A pool cleaner's drives make one end heavy, so each side needs ballast round the idler axle at the other end: at least 3.4 N of downward force under water, 4,000 pieces a year, in chlorinated water for life. From the axle's centre, two M4 screws come through the side frame 39 mm toward the robot's end, 34 mm above and below, and reach 6 mm past its inner face. The room against that face is 8.5 mm thick and runs 50 mm toward the end, 27 mm toward the middle, 80 mm up and 45 mm down; a 24 mm bush flange and a turning 22 mm collar sit round the axle, and a 9 mm boss rises to 38 mm below the axle, 21 mm toward the end.

With only 8.5 mm of depth, the ballast has to be a dense plate. Stainless 316 bears pool water without a coating, and 8 mm sheet nearly fills the room. The outline is 70 × 120 mm. Less its holes and lower step it has about 69 cm² of area and 55 cm³ of volume, which gives 55 × (8.0 − 1.0) = 385 g under water, or 3.8 N.

A laser cuts the outline. The 28 mm hole clears the bush's flange by 2 mm all round. The lower edge steps up at 45 degrees to pass the boss.

Both M4 threads are tapped straight into the plate, so no nuts are needed in the wet. The screws' 6 mm of reach ends inside its 8 mm.

The part in build123d (millimetres):

```python
"""Trim weight."""

import functools
from build123d import *

WHEELBASE, AXLE_Z = 278, 91
AXLE_Y = WHEELBASE / 2
MOUNT_END_Y = 178
MOUNT_DZ = 34
WEIGHT_T, WEIGHT_FRONT, WEIGHT_REAR, WEIGHT_FOOT, WEIGHT_KNEE, WEIGHT_TOP, WEIGHT_HOLE = 8, -186, -116, 50, 68, 170, 28
LOW = (Align.CENTER, Align.CENTER, Align.MIN)
SIDES = (1, -1)
WEIGHT_SCREWS = [(-MOUNT_END_Y, AXLE_Z + k * MOUNT_DZ) for k in SIDES]


@functools.cache
def weight_outline():
    """Its x runs along the robot from the middle, its y up from the tracks' tread: the axle's centre is at (-139, 91), and the robot's near end lies toward -x. The step passes the boss."""
    step = 8 - MOUNT_END_Y
    with BuildSketch() as outline:
        Polygon((WEIGHT_FRONT, WEIGHT_FOOT), (step, WEIGHT_FOOT), (step + WEIGHT_KNEE - WEIGHT_FOOT, WEIGHT_KNEE), (WEIGHT_REAR, WEIGHT_KNEE), (WEIGHT_REAR, WEIGHT_TOP), (WEIGHT_FRONT, WEIGHT_TOP), align=None)
        fillet(outline.vertices(), 4)
        with Locations((-AXLE_Y, AXLE_Z)):
            Circle(WEIGHT_HOLE / 2, mode=Mode.SUBTRACT)
    return outline.sketch


@functools.cache
def make_trim_weight():
    """Inside each side frame, round the idler's axle: it balances the drives at the other end."""
    with BuildPart() as weight:
        extrude(weight_outline(), amount=WEIGHT_T)
        with Locations(*WEIGHT_SCREWS):
            Cylinder(2, WEIGHT_T, align=LOW, mode=Mode.SUBTRACT)
    return weight.part


result = make_trim_weight()
```
